We need the piece that joins a pneumatic wheel to its gearmotor on a small robot. Distances run outward along the shaft from the gearbox face.

- Shaft: 5.97 mm diameter, 20 mm long, end chamfered 0.4 mm, with a flat 2.5 mm from the axis over its last 16 mm.
- A fixed skirt ends at 2.5 mm. The tyre begins at 11 mm; tools get in only between the two.
- Wheel: two steel rim halves, back to back, from 36 to 39 mm, bore 28 mm. Four M6 bolts on a 55 mm circle clamp them, with nuts on the gearbox side. The rim's floor there is flat to 69 mm diameter.
- The tyre valve, with a 9.3 mm cap, lies midway between two bolts. It reaches in to 27 mm radius and comes within 1.7 mm of that floor.

Loads: 37 N at 37.5 mm at rest, and 2.9 N m at stall. Wheel and hub must come off together, still inflated. Dry outdoor use; 600 a year.

The shapes that matter are round and share one axis, so the hub is turned from 6061-T6, then drilled, notched and tapped, and painted. The bore and the thread are masked, as paint would take up the shaft's 0.03 mm of play.

A 21 mm stem starts at 4.5 mm, 2 mm clear of the skirt. Its 6 mm bore is 15.5 mm deep and stops on the shaft's end, which sets the wheel's position without measuring. The last 0.2 mm stays at the 5.8 mm drill size, where the shaft's chamfer clears it.

An M5 set screw at 8.5 mm lies in the tool gap and bears on the flat. At 8 mm long it ends flush with the stem. Loosening it frees the wheel with its bolts untouched.

A 68 x 3 mm flange covers the rim's flat floor and takes the four bolts in 6.6 mm holes. A 27.6 mm pilot passes through both rim halves and centres them. An 11 mm notch lets the valve and its cap past the flange. A 2 mm radius eases the stem's root.

CAD program (CadQuery, mm):

```python
"""Wheel hub. Hollow for the 6 mm motor shaft, on whose end it stops; its pilot centres both rim halves, and its flange takes the four wheel bolts.
z = 0 is the plane where the rim halves meet, 37.5 mm out from the gearbox face; +z points outward."""

import math
import cadquery as cq

TRACK = 346
M6_CLEAR = 6.6
CHAMFER = 0.5
TRAY_W = 276
TRAY_T = 2.5
SHAFT_D = 6
SHAFT_L = 20
MOTOR_Y = TRAY_W / 2 - TRAY_T  # the gearbox's face lies on the inside of the skirt
RIM_T = 1.5  # for 1.5 bar in the tube
RIM_BORE = 28
BOLT_PCD, BOLTS = 55, 4
VALVE_ANGLE = 45
VALVE_R = 30
HUB_D, HUB_ROOT = 21, 2  # stem, and the radius at its root
HUB_FLANGE_D, HUB_FLANGE_T = 68, 3  # it covers the flat floor of the inner dish
HUB_BACK = -RIM_T - HUB_FLANGE_T
HUB_END = TRAY_W / 2 + 2 - TRACK / 2  # 2 clear of the skirt
HUB_BORE_L = MOTOR_Y + SHAFT_L - TRACK / 2 - HUB_END  # the bore's flat floor stops on the shaft's end
HUB_DRILL, REAM_SHORT = 5.8, 0.2  # the shaft's chamfer clears what the reamer leaves
PILOT_D, PILOT_TOP = RIM_BORE - 0.4, 2.5
RECESS_D, RECESS_DEPTH = 21, 2
VALVE_NOTCH = 11  # the valve and its cap pass the flange here
SET_SCREW = 5
SET_SCREW_Z = HUB_END + 4  # a straight key reaches it between tyre and skirt


def polar(r, degrees):
    return r * math.cos(math.radians(degrees)), r * math.sin(math.radians(degrees))


WHEEL_BOLTS = [polar(BOLT_PCD / 2, 360 / BOLTS * k) for k in range(BOLTS)]

hub = (
    cq.Workplane("XZ")
    .moveTo(0, HUB_END)
    .lineTo(HUB_D / 2, HUB_END)
    .lineTo(HUB_D / 2, HUB_BACK - HUB_ROOT)
    .tangentArcPoint((HUB_ROOT, HUB_ROOT))
    .lineTo(HUB_FLANGE_D / 2, HUB_BACK)
    .lineTo(HUB_FLANGE_D / 2, -RIM_T)
    .lineTo(PILOT_D / 2, -RIM_T)
    .lineTo(PILOT_D / 2, PILOT_TOP)
    .lineTo(0, PILOT_TOP)
    .close()
    .revolve(360, (0, 0), (0, 1))
)

end = cq.Workplane("XY", origin=(0, 0, HUB_END))
hub = hub.cut(end.circle(SHAFT_D / 2).extrude(HUB_BORE_L - REAM_SHORT))
hub = hub.cut(end.circle(HUB_DRILL / 2).extrude(HUB_BORE_L))

hub = hub.faces("<Z or >Z").edges().chamfer(CHAMFER)
hub = hub.edges(cq.selectors.RadiusNthSelector(-1)).chamfer(CHAMFER)

recess = cq.Workplane("XY", origin=(0, 0, PILOT_TOP)).circle(RECESS_D / 2).extrude(-RECESS_DEPTH)
bolt_holes = (
    cq.Workplane("XY", origin=(0, 0, HUB_BACK))
    .pushPoints(WHEEL_BOLTS)
    .circle(M6_CLEAR / 2)
    .extrude(HUB_FLANGE_T)
)
valve_notch = (
    cq.Workplane("XY", origin=(0, 0, HUB_BACK))
    .pushPoints([polar(HUB_FLANGE_D / 2, -VALVE_ANGLE)])  # the inner half lies turned over
    .slot2D(HUB_FLANGE_D - 2 * VALVE_R + VALVE_NOTCH, VALVE_NOTCH, -VALVE_ANGLE)
    .extrude(HUB_FLANGE_T)
)
# M5, for the set screw on the shaft's flat
set_screw = cq.Workplane("YZ", origin=(0, 0, SET_SCREW_Z)).circle(SET_SCREW / 2).extrude(HUB_D)

result = hub.cut(recess).cut(bolt_holes).cut(valve_notch).cut(set_screw)
```
